Job: close the top of an infrared light pipe in a small gas chamber, while letting air in along its sides. No straight line of light may enter. Quantity: 30 a year.

Datum: the middle of the face on which the roof rests, z up, x along the pipe. The lower half is 84 mm long. At each end it has a block, 7 long and 17 wide, with its top at z = 0. Between the blocks run two side walls, 13 mm apart over their outsides, with their tops at z = −2. The chamber's floor is at z = −11.5.

Four M2 screws with heads 2 mm high go down through the blocks at (±38.5, ±6.25). A fan hangs above from z = 4. Two of its screw heads, 3.8 mm across, reach down to z = 2 at (−1, −12) and (23, 12).

The air is damp, and the inner face must go on reflecting infrared.

A flat plate alone would leave the 2 mm openings over the side walls in plain view. So the roof is an upturned channel whose skirts hang 6 mm down. They cover the walls by 4 mm, stand 2 mm off them for the air, and end 5.5 mm above the floor.

Inside, the skirts are 17.1 mm apart and slip over the 17 mm end blocks, which centres the roof. The plate is 1.5 mm thick. With their 2 mm heads the screws reach z = 3.5, still under the fan. The overall width of 20 mm just passes the fan's own screw heads.

It is milled from brass bar, then polished and gilded over nickel, for a bright face that damp air doesn't dull. Four 2.2 mm holes clear the screws.

The part in CadQuery (millimetres):

```python
"""Cell roof."""

import cadquery as cq

CELL_LENGTH = 84
CELL_BORE = 8
CELL_WALL = 2.5
CELL_GAP = 2
CELL_OVERLAP = 4
CELL_ROOF = 1.5
CELL_HALF = CELL_BORE / 2 + CELL_WALL + CELL_GAP
CELL_SCREWS = [(x, y) for x in (-38.5, 38.5) for y in (-6.25, 6.25)]
CLEAR = {2: 2.2, 2.5: 2.8, 3: 3.4, 4: 4.5, 5: 5.5}

SKIRT_DEPTH = (CELL_BORE + CELL_OVERLAP) / 2

channel = (
    cq.Workplane("XY", origin=(0, 0, -SKIRT_DEPTH))
    .rect(CELL_LENGTH, 2 * CELL_HALF + 0.1)
    .extrude(SKIRT_DEPTH)
)

roof = (
    cq.Workplane("XY", origin=(0, 0, -SKIRT_DEPTH))
    .rect(CELL_LENGTH, 2 * (CELL_HALF + CELL_ROOF))
    .extrude(SKIRT_DEPTH + CELL_ROOF)
    .cut(channel)
    .faces(">Z")
    .workplane(origin=(0, 0, CELL_ROOF))
    .pushPoints(CELL_SCREWS)
    .hole(CLEAR[2])
)

result = roof
```
